This ring keeps the window of an underwater lamp on its seal when the lamp is out of the water; at depth the sea itself presses the glass home. The glass, 26 mm across, lies flush with the lamp body's 38 mm front face, which has four M2.5 threads on a 32 mm circle, and the light comes from a reflector 18.8 mm across, 4.2 mm behind the glass's outer face. Screw heads, 4.5 mm across and 2.5 high, may not stand proud where lines could snag, as little light as possible should be lost, and 80 a year are needed for work in the sea.

Since the ring carries only the squeeze of an O-ring, it can be plastic, and clear plastic costs the least light. I turn it from clear polycarbonate rod and polish it.

The opening is 20 mm, just wider than the reflector, and overlaps the glass by 3 mm all round. It flares to 24 mm at the front. Wider rays that enter the clear ring by its flat back pass on forward instead of being cut off. Those that strike the flare itself are lost to the beam: they meet the front face at 59° or more from its normal, past the 57° at which polycarbonate in water reflects everything, and leave by the rim. So the ring as drawn loses more light than it need, and the flare must go: the opening should run straight through at 20 mm. Light that comes out of air through the flat glass leans at most 49° from the axis in the water; through a straight wall it meets the front face at 56° or less, and gets out forward.

The thickness is 5 mm: 2.5 to sink the screw heads and 2.5 left under them. The seats are milled as slots, 5.5 mm wide, that run out through the rim, because a round pocket there would leave only a sliver of wall outside. The outside matches the body's 38 mm, with a 0.6 mm chamfer at the front edge.

The model, in FreeCAD:

```python
"""Lamp bezel. Its front is z = 0; its back, at z = -5, lies on the lamp body and the glass."""

import math

import FreeCAD as App
import Part
from FreeCAD import Vector

LAMP_D = 38
BEZEL_T = 5
APERTURE = 20
LAMP_CIRCLE = 32
BEZEL_NOTCH = (5.5, 2.5)  # round each screw's head
CLEAR = {2: 2.4, 2.5: 2.9, 3: 3.4, 4: 4.5, 5: 5.5, 6: 6.6, 8: 9}
Z = Vector(0, 0, 1)


def polar(r, angle, z=0):
    return Vector(r * math.cos(math.radians(angle)), r * math.sin(math.radians(angle)), z)


def notch(start, width, angle):
    """A round-ended notch that runs outward from the radius start."""
    half = width / 2
    a, b = Vector(start + half, -half, 0), Vector(start + half, half, 0)
    c, d = Vector(start + 2 * width, half, 0), Vector(start + 2 * width, -half, 0)
    edges = [
        Part.Arc(a, Vector(start, 0, 0), b).toShape(),
        Part.makeLine(b, c),
        Part.makeLine(c, d),
        Part.makeLine(d, a),
    ]
    return Part.Face(Part.Wire(edges)).rotated(Vector(0, 0, 0), Z, angle)


def turned(profile):
    """Revolves corners (radius, z) about z."""
    points = [Vector(r, 0, z) for r, z in profile]
    face = Part.Face(Part.makePolygon(points + points[:1]))
    return face.revolve(Vector(0, 0, 0), Z, 360)


def bore(shape, places, d, depth):
    return shape.cut([Part.makeCylinder(d / 2, depth, p - Z * depth) for p in places])


STRUTS = (45, 135, 225, 315)
LAMP_SCREWS = [polar(LAMP_CIRCLE / 2, a) for a in STRUTS]
BEZEL_PROFILE = [(APERTURE / 2, -BEZEL_T), (LAMP_D / 2, -BEZEL_T), (LAMP_D / 2, -0.6), (LAMP_D / 2 - 0.6, 0), (APERTURE / 2 + 2, 0), (APERTURE / 2, -BEZEL_T + 1)]
BEZEL_SEATS = [p - Z * BEZEL_NOTCH[1] for p in LAMP_SCREWS]


def bezel_notches():
    return [notch((LAMP_CIRCLE - BEZEL_NOTCH[0]) / 2, BEZEL_NOTCH[0], a) for a in STRUTS]


bezel = turned(BEZEL_PROFILE)
bezel = bezel.cut([face.extrude(Z * -BEZEL_NOTCH[1]) for face in bezel_notches()])
bezel = bore(bezel, BEZEL_SEATS, CLEAR[2.5], BEZEL_T)

result = bezel
Part.show(result)
```
